Insulation is needed between the incubator's hot-air jacket and its side panels. In the overnight sterilising cycle the chamber reaches 180 °C, and the jacket's air is hotter still.

Taken from the cabinet's middle, its front face and the floor, the space on each side is bounded as follows:

- jacket wall 312 mm out, side panel 368.5 mm out;
- deck at 157.5 mm height, roof at 1,068.5 mm;
- steel rims of deck and roof, 24 mm high, which stand 1.5 mm inside the side panel;
- at the front, hinge screws that end 10 mm back, and upright welding lips, 305 mm out, that end 12 mm back;
- at the rear, a bulkhead 575 mm back, with screws 327 mm out whose points reach forward to 567 mm.

Everything goes in from behind before the jacket does. The rear opening is 866 mm high, from 180 to 1,046 mm, and upright rails leave 635 mm of width. The insulation carries only its own weight and must not sag over years of heating and cooling. Four pieces of this design should fill both sides, which makes 6,000 a year.

What shapes this piece is the way in. The space is 911 mm high but the opening only 866 mm, so a single slab can't pass upright. I divide each side into two equal slabs, 455 mm high, standing one on the other. Together they are 910 mm and leave 1 mm of play. Each goes in nearer the middle, clears the rim, and is then moved outward.

The material is rigid board of alkaline-earth silicate wool. It bears the jacket's heat and stands by itself, where a soft blanket could slump. The slabs are routed to size and glued in place. Ordinary ceramic fibre board would bear this heat too, but it is an aluminosilicate, whose dust can cause cancer when it is breathed in, and routing 6,000 slabs a year would set that dust free. Alkaline-earth silicate wool isn't classed as a carcinogen. Its dust still irritates skin and lungs, so the router needs dust extraction.

Each is 50 mm thick in one layer. It sits 0.5 mm from the jacket, and leaves 6 mm at the side panel, where the steel rims need room. Its 553 mm depth runs from 13 to 566 mm behind the front, clear of the hinge screws, and 1 mm clear of the welding lips in front and of the bulkhead screws' points behind. All four are plain rectangles, so there is no left or right piece.

The model, in FreeCAD:

```python
"""Side mat. Two of them stand one on the other, so that they pass the rear opening.

Material: rigid board of alkaline-earth silicate wool, not aluminosilicate ceramic fibre; rout it under dust extraction.

It is drawn lying flat, centred on its own origin and not in its place in the cabinet:
x runs along its height, y along the cabinet's depth, and z outward from the face beside the jacket.
"""

import FreeCAD as App
import Part
from FreeCAD import Vector

LIP = 12
MAT_Y = LIP + 1
MAT_END = 566
SIDE_MAT_T = 50
SIDE_MAT_H = 455

w = SIDE_MAT_H
h = MAT_END - MAT_Y
t = SIDE_MAT_T

result = Part.makeBox(w, h, t, Vector(-w / 2, -h / 2, 0))
Part.show(result)
```
